A rail robot's two drive wheels are drawn together by a spring on a long screw. Turning a hand knob slackens the spring and frees the wheels. This part sits between spring and knob.

- Spring: 25 mm outside, 3 mm wire, pressing with 145 N when tight. It must stay centred on the screw, also when slack.
- Screw: a plain 8 mm shank passes through.
- Knob: the end face of its steel bush, 12 mm across, turns against this part through 24 turns under falling load. Each turn gives 1 mm; the spring is then slack, and the knob can go on to its stop at 28 turns, 4 mm further.
- Up to 5 mm is free between the spring's end and the knob.
- It must turn easily by hand after months of standing in damp air, without grease.
- 60 a year.

The knob has to turn under load while the spring stands still, so the part is a thrust bearing as well as a centring piece. Acetal slides dry on steel and doesn't corrode to it; at this number I turn it from rod.

A flange 27 mm across and 3 mm thick covers the whole 25 mm spring. On the spring's side a spigot of 18.4 mm reaches 8 mm into the coil, whose bore is 19 mm. It leaves 0.3 mm all round, and a 1 mm chamfer helps it in. With the knob at its stop the slack spring has 4 mm of play: it could drop off a spigot of 4 mm, but 4 mm of this one stay in the coil. The spigot holds this end only: the other sits 2 mm deep in a drive arm, and with the stop at 28 turns it can still slip out. So I ask the screw's designer to set the lock nut that stops the knob 3 mm nearer to it, to stop it at 25 turns, one after the spring goes slack. That leaves 1 mm of play, with 7 mm of the spigot still in the coil and 1 mm of the spring in the arm.

The bore is 8.2 mm, free on the shank. The knob's 12 mm face then bears on a ring of about 60 mm², so 145 N gives 2.4 MPa, which acetal carries easily.

The part in FreeCAD (millimetres):

```python
"""Pinch washer."""

import FreeCAD as App
import Part
from FreeCAD import Vector

SPRING_D = 25
SPRING_WIRE = 3
PINCH_WASHER_T = 3


def half_section(points):
    """The (radius, height) outline of a round piece."""
    corners = [Vector(r, 0, z) for r, z in points]
    return Part.Face(Part.makePolygon(corners + corners[:1]))


spigot = SPRING_D / 2 - SPRING_WIRE - 0.3
rim = SPRING_D / 2 + 1
washer = half_section([
    (4.1, -8),  # the spigot outreaches the slack spring's play of 4
    (spigot - 1, -8),
    (spigot, -8 + 1),
    (spigot, 0),
    (rim, 0),
    (rim, PINCH_WASHER_T - 0.5),
    (rim - 0.5, PINCH_WASHER_T),
    (4.1, PINCH_WASHER_T),
]).revolve(Vector(0, 0, 0), Vector(0, 0, 1), 360)

result = washer
Part.show(result)
```
